The elbow motor of a welding robot gets its 9 mm lead from behind the elbow. On its way round to the motor the lead must be held, or it would swing and chafe. Design the holder.

Take the lower of two M4 screws as datum; outward is toward the motor's side.

- The second screw is 68 mm above the first. Both also hold the flange of a rear cover, on which this part lies.
- The cover's dome rises 4.5 mm inward of the screws.
- The lead passes square through the holder, 43 mm outward and 2 mm below the datum.
- It sits in a rubber grommet made for a 25 mm hole in a 4 mm wall.
- The lead may be tugged with 100 N by hand.
- Quantity: 2,000 a year.

The lead passes square to the mounting face, so a flat plate can hold it without a bend. Laser-cut S235, 4 mm thick, suits the grommet directly.

An upright strip 11 mm wide carries both screws. It starts 4 mm inward of them, which leaves about half a millimetre to the dome. The price is a narrow edge of under 2 mm beside the 4.5 mm holes on that side.

Below, the plate widens into an arm 46 mm high. It keeps at least 9 mm of steel round the 25 mm hole. A 100 N tug makes 100 × 43 = 4.3 N m at the screws; across about 42 × 4 mm that is 38 MPa, so the arm won't bend.

Outer corners are rounded by 8 mm, and tumbling and powder coating follow.

CAD program (OpenSCAD, mm):

```openscad
// Lead stay. The lower screw, the brief's datum, is at (57, -100); +x is outward and -y is up. The face at z = 0 lies on the cover's flange.

$fn = 96;
eps = 0.01;

CLEAR = 4.5;  // M4

LEAD_STAY_THREADS = [[57, -100], [57, -168]];
STAY_HOLE = [100, -98];
GROMMET_D = 25;
THICKNESS = 4;

// corners (u, v, radius)
LEAD_STAY = [
    [53, -175, 2],
    [53, -90, 2],
    [68, -74, 4],
    [127, -74, 8],
    [127, -120, 8],
    [64, -120, 4],
    [64, -175, 2]
];

function xy(p) = [p[0], p[1]];
function unit(v) = v / norm(v);

// The arc that rounds corner b on the way from a to c.
function fillet(a, b, c, steps = $fn / 4) =
    let (
        way_in = unit(xy(b) - xy(a)),
        way_out = unit(xy(c) - xy(b)),
        turn = atan2(cross(way_in, way_out), way_in * way_out),
        heading = atan2(way_in[1], way_in[0]),
        r = b[2],
        side = sign(turn) * r,
        centre = xy(b) - way_in * r * tan(abs(turn) / 2)
                 + side * [-way_in[1], way_in[0]]
    )
    [for (k = [0 : steps])
        let (t = heading + turn * k / steps)
        centre + side * [sin(t), -cos(t)]];

module outline(corners) {
    n = len(corners);
    polygon([for (i = [0 : n - 1])
        each fillet(corners[(i + n - 1) % n], corners[i], corners[(i + 1) % n])]);
}

module hole(point, d) {
    translate([point[0], point[1], -eps])
        cylinder(d = d, h = THICKNESS + 2 * eps);
}

difference() {
    linear_extrude(height = THICKNESS)
        outline(LEAD_STAY);

    for (p = LEAD_STAY_THREADS)
        hole(p, CLEAR);
    hole(STAY_HOLE, GROMMET_D);
}
```
